A robot station stands on a welded frame of square tube. This foot ties the frame to a concrete floor.

Datum: the tube's outer upright face and the foot's centreline.

- It joins an 80 mm square tube with 8 mm corner radii; both undersides are level.
- An M16 floor anchor stands 48 mm out from the face, on the centreline. Holes drilled on site scatter by 1 mm.
- Two upright ribs, 6 mm thick and 70 mm long, run from the tube along the foot's top, centred 31 mm to each side.
- The anchor pulls with up to 4 kN when the robot stops hard.
- It may stand out 100 mm at most, as people walk past.
- Dry, dusty hall.
- 800 a year.

The pull bends the foot about the tube's face. A plate 80 mm wide and 12 thick sees 4,000 × 48 / (80 × 12² / 6) = 100 MPa there, even without the ribs. S235 bears that, and it welds well.

The width of 80 leaves 6 mm outside each rib for its weld. A length of 80 leaves 23 mm of metal beyond the hole and stays inside the 100 allowed. The hole is 18 mm, which gives an M16 anchor its 1 mm each way.

At the root the upper 4 mm of the edge meet the tube's flat side. Below that the tube's corner curves away and leaves a groove for weld. The two outer corners are rounded to 8 mm for passing shoes.

It is a flat shape with one hole, so the laser cuts it complete. Tumbling takes off the burr, and it is powder coated with the frame after welding.

The part in build123d (millimetres):

```python
"""Foot."""

from build123d import *

DECK_T = 12
FOOT_W = 80
FOOT_L = 80
ANCHOR_D = 18
ANCHOR_AT = 48


def outline(points, plane=Plane.XY):
    """A polygon as a sketch; a third number rounds that corner."""
    with BuildSketch(plane) as sketch:
        Polygon(*[tuple(p)[:2] for p in points], align=None)
        for p in points:
            if len(tuple(p)) > 2 and tuple(p)[2]:
                fillet(sketch.vertices().sort_by_distance((*p[:2], 0))[0], p[2])
    face = sketch.sketch.face()
    return face if face.normal_at().dot(plane.z_dir) > 0 else -face


def rod(r, z0, z1, place=Location(), mode=Mode.ADD):
    add(Solid.make_cylinder(r, abs(z1 - z0), Plane(place * Pos(0, 0, min(z0, z1)))), mode=mode)


def bore(r, z0, z1, place=Location()):
    rod(r, z0, z1, place, Mode.SUBTRACT)


with BuildPart() as foot:
    extrude(outline([(-FOOT_W / 2, 0), (FOOT_W / 2, 0), (FOOT_W / 2, FOOT_L, 8), (-FOOT_W / 2, FOOT_L, 8)]), DECK_T)
    bore(ANCHOR_D / 2, 0, DECK_T, Pos(0, ANCHOR_AT, 0))

result = foot.part
```
